- Closes the lower front of a sheet-metal sensor tower on a small boat. Spray must stay out.
- Datum: midway between the front edges of the tower's two side walls, at the base plate; x aft.
- Those edges start at x = 0, 173 mm to each side, and lean to x = 82, 152 mm to each side, at 394 mm up. The nose is welded to them and to the base.
- The base plate reaches 175 mm ahead of the datum. A shelf closes the top at 395 mm.
- A small fixed camera's case sits on the front. Its four 4.2 mm screws come from inside, 112 mm apart across, in rows 50 and 180 mm up the face. Its cable needs a 25 mm grommet hole 152 mm up.
- Light load, salt water, four a year.

One sheet folded twice makes the front and both cheeks. The forward corners then need no weld, and only the edges against the side walls and the base are left to weld.

The cheeks run at the same angle in plan at the foot and at the top. That keeps them flat, so two straight bends of about 65° on the brake are enough. The front leans aft by 100 mm in 400, close to the rake of the side walls, so the cheeks stay nearly even in width. It is 197 mm wide at the foot and 170 mm at the top.

The camera weighs little and the folds stiffen the sheet, so 2 mm of 5052 will do. The inside bend radius equals the thickness. The top edge stops 0.6 mm under the shelf on the inside, because a leaning sheet would otherwise foul it: its outer edge stands 0.5 mm higher at the front. That leaves a gap of 0.1 mm outside at the front and 0.3 mm at the cheeks, which has to be sealed against spray.

The laser cuts four 4.5 mm screw holes and the 25 mm cable hole before folding. Paint follows welding.

CAD program (FreeCAD, mm):

```python
"""Tower nose, in the boat's coordinates: x aft, y to starboard, z up. The brief's datum is at (2480, 0, 1510)."""

import math
import FreeCAD as App
import Part
from FreeCAD import Vector

SIDES = (-1, 1)  # port, starboard
CLEARANCE = {3: 3.4, 4: 4.5, 5: 5.5, 6: 6.6, 8: 9, 10: 11}  # ISO 273
TOWER_Z = 1510
BACK_X = 2865
TOWER_T = 2
SHELF_PLATE_T = 5
HOOD_Z = 1910
TOWER_TOP = 2562
TOWER_HALF, TOWER_CREASE = (173, 118), (2480, 2700)  # at the foot and at the top
TOWER_FRONT = (2314, 2414)
TOWER_TAPER = 0.45
LOOKOUT_SCREWS, LOOKOUT_WAY = [(s * 56, v) for s in SIDES for v in (50, 180)], 152  # up the tower's face
GROMMET = (25, 19, 31)  # hole, bore, flange


def polygon_face(points):
    return Part.Face(Part.makePolygon(points + points[:1]))


def trimmed(outline, at, inward):
    """The outline on the inward side of a plane, and the two points where the plane cuts it."""
    kept, ends = [], []
    for p, q in zip(outline, outline[1:] + outline[:1]):
        u, v = (p - at).dot(inward), (q - at).dot(inward)
        if u > 0:
            kept.append(p)
        if u * v < 0:
            end = p + (q - p) * (u / (u - v))
            kept.append(end)
            ends.append(end)
    return kept, ends


def folded(facets, t, inside):
    """Sheet on the outside of flat facets, bent at a radius of t wherever two of them share an edge."""
    outlines = [list(facet) for facet in facets]
    normals = []
    for c in facets:
        n = (c[1] - c[0]).cross(c[2] - c[0]).normalize()
        normals.append(n * math.copysign(1, n.dot(c[0] - inside)))
    bends = []
    for i, j in zip(range(len(facets) - 1), range(1, len(facets))):
        a = next(p for p in facets[i] if any((p - q).Length < 1e-6 for q in facets[j]))
        along, angle = normals[i].cross(normals[j]).normalize(), normals[i].getAngle(normals[j])
        spans = []
        for k, inward in ((i, normals[i].cross(along)), (j, along.cross(normals[j]))):
            tangent = a + inward * (t * math.tan(angle / 2))
            outlines[k], ends = trimmed(outlines[k], tangent, inward)
            spans.append(sorted(ends, key=along.dot))
        low, high = max(along.dot(s[0]) for s in spans), min(along.dot(s[-1]) for s in spans)
        p, q = [spans[0][0] + along * (end - along.dot(spans[0][0])) for end in (low, high)]
        section = polygon_face([p, q, q + normals[i] * t, p + normals[i] * t])
        bends.append(section.revolve(p - normals[i] * t, along, math.degrees(angle)))
    sheets = [polygon_face(o).extrude(n * t) for o, n in zip(outlines, normals)]
    return bends[0].multiFuse(bends[1:] + sheets).removeSplitter()


def between(ends, z, low=TOWER_Z, high=TOWER_TOP):
    return ends[0] + (ends[1] - ends[0]) * (z - low) / (high - low)


def crease(z):
    return between(TOWER_CREASE, z), between(TOWER_HALF, z)


def nose_corner(z):
    x = between(TOWER_FRONT, z, high=HOOD_Z)
    return x, crease(z)[1] - TOWER_TAPER * (crease(z)[0] - x)


FACE_UP = Vector(TOWER_FRONT[1] - TOWER_FRONT[0], 0, HOOD_Z - TOWER_Z).normalize()
FACE_OUT = Vector(TOWER_Z - HOOD_Z, 0, TOWER_FRONT[1] - TOWER_FRONT[0]).normalize()
FACE_FOOT = Vector(TOWER_FRONT[0], 0, TOWER_Z) + FACE_OUT * TOWER_T
RAKE_GAP = 0.6  # under a plate that lies on leaning walls


def tower_wedge(corner, low, high):
    """Cheek, front and cheek between two heights."""
    left, right = [
        [Vector(x, s * y, z) for z, (x, y) in ((low, corner(low)), (low, crease(low)), (high, crease(high)), (high, corner(high)))]
        for s in SIDES
    ]
    return folded([left, [right[0], right[-1], left[-1], left[0]], right], TOWER_T, Vector(BACK_X, 0, low))


nose = tower_wedge(nose_corner, TOWER_Z, HOOD_Z - SHELF_PLATE_T - RAKE_GAP)
for (u, v), d in (*((p, CLEARANCE[4]) for p in LOOKOUT_SCREWS), ((0, LOOKOUT_WAY), GROMMET[0])):
    at = FACE_FOOT + Vector(0, -u, 0) + FACE_UP * v
    nose = nose.cut(Part.makeCylinder(d / 2, TOWER_T, at, FACE_OUT * -1))

result = nose
Part.show(result)
```
